This beam carries the arms and suction pads of a slab lifter and turns with them through 90°. Positions are from its middle, to both sides.

- It passes through bushes with 50.6 mm square holes, 81 mm long, centred at 173 mm, each with a 5 mm flange at both ends.
- A crank with a 50.4 mm slot is clamped on its middle and turns it with up to 1.75 kN m, at 8 bar and about 60° of tilt.
- Arm sleeves, 60 mm long with a 50.5 mm square bore, slide on it and lock at 281, 453 and 625 mm. An 11.8 mm pin drops 8 mm into the top.
- Rubber caps close its ends and reach 16 mm into the tube.
- The sleeves must stop 0.5 mm past the end settings, and the beam must stay centred. 
- Each arm loads it with 5.3 kN, at any tilt. Twice that must leave no set.
- Wet; 300 a year.

With the arms out, 5.3 kN acts 452 mm outside the middle of each bush: 2.4 kN m. Half way through the turn the load acts across the corners. A 50 mm tube with a 10 mm wall then sees about 180 MPa; a 6 mm wall would see about 240. A solid bar weighs over half as much again for little more strength. I take cold-drawn C45, which should stand twice the load, to be proved on test. It needs no welding, so the carbon does no harm.

The tube is sawn to 1400 mm, drilled and zinc plated. Six 12.5 mm holes in the top wall take the pins. Six M6 threads, for stop screws with 10 mm heads, lie along the middle of the underside, which no tilt puts in tension. Those at 660.5 and 245.5 mm stop the sleeves; those at 122.3 mm sit 0.2 mm from the inner flanges and keep the beam centred.

Water runs in through the four pin holes that the sleeves leave open, and caps and stop screws alone would keep it in, where the zinc is thinnest. A 6 mm hole through the underside at 675 mm to each side, between the stop screw's head and the cap, lets it out when the pads are flat; the beam carries no load there.

The part in CadQuery (millimetres):

```python
"""Main beam."""

import cadquery as cq

SIDES = (-1, 1)
HOUSING_X = 173
BEAM, BEAM_WALL, BEAM_R, BEAM_L = 50, 10, 7, 1400  # cold-drawn seamless tube, true to 0.2; 180 MPa in mid-tilt at the rated load
BUSH_L = 81
FLANGE_T = 5
BEAM_STOP_X = HOUSING_X - BUSH_L / 2 - FLANGE_T - 5.2  # a screw head under the beam at each inner flange keeps it centred
ARM_X = 625
ARM_PITCH = 172
ARM_STEPS = 3
ARM_SLEEVE_L = 60
INDEX_D = 12.5
OVERRUN = 0.5  # a slide's stop lies so far past its last hole that the pin still drops in there
ARM_STOP_X = ARM_X + OVERRUN + ARM_SLEEVE_L / 2 + 5  # a screw head under the beam keeps the arm from sliding off
ARM_TRAVEL = (ARM_STEPS - 1) * ARM_PITCH + OVERRUN
INNER_STOP_X = ARM_X - ARM_TRAVEL - ARM_SLEEVE_L / 2 - 5  # another keeps the pads apart, and their holders clear of the portal as they tilt
DRAIN_D, DRAIN_X = 6, 675  # lets water out between the outer stop screw's head and the cap


def rods(d, xs, length):
    """Rounds from the beam's axis, upward or, with a negative length, downward."""
    return cq.Workplane("XY").pushPoints([(x, 0) for x in xs]).circle(d / 2).extrude(length)


BEAM_HOLES = [s * (ARM_X - k * ARM_PITCH) for s in SIDES for k in range(ARM_STEPS)]
BEAM_TAPS = (-ARM_STOP_X, -BEAM_STOP_X, BEAM_STOP_X, ARM_STOP_X, -INNER_STOP_X, INNER_STOP_X)  # in the underside, which no tilt puts in tension

result = (
    cq.Workplane("XY")
    .box(BEAM_L, BEAM, BEAM)
    .edges("|X")
    .fillet(BEAM_R)
    .cut(cq.Workplane("XY").box(BEAM_L, BEAM - 2 * BEAM_WALL, BEAM - 2 * BEAM_WALL))
    .cut(rods(INDEX_D, BEAM_HOLES, BEAM))
    .cut(rods(6, BEAM_TAPS, -BEAM))
    .cut(rods(DRAIN_D, [s * DRAIN_X for s in SIDES], -BEAM))
)
```
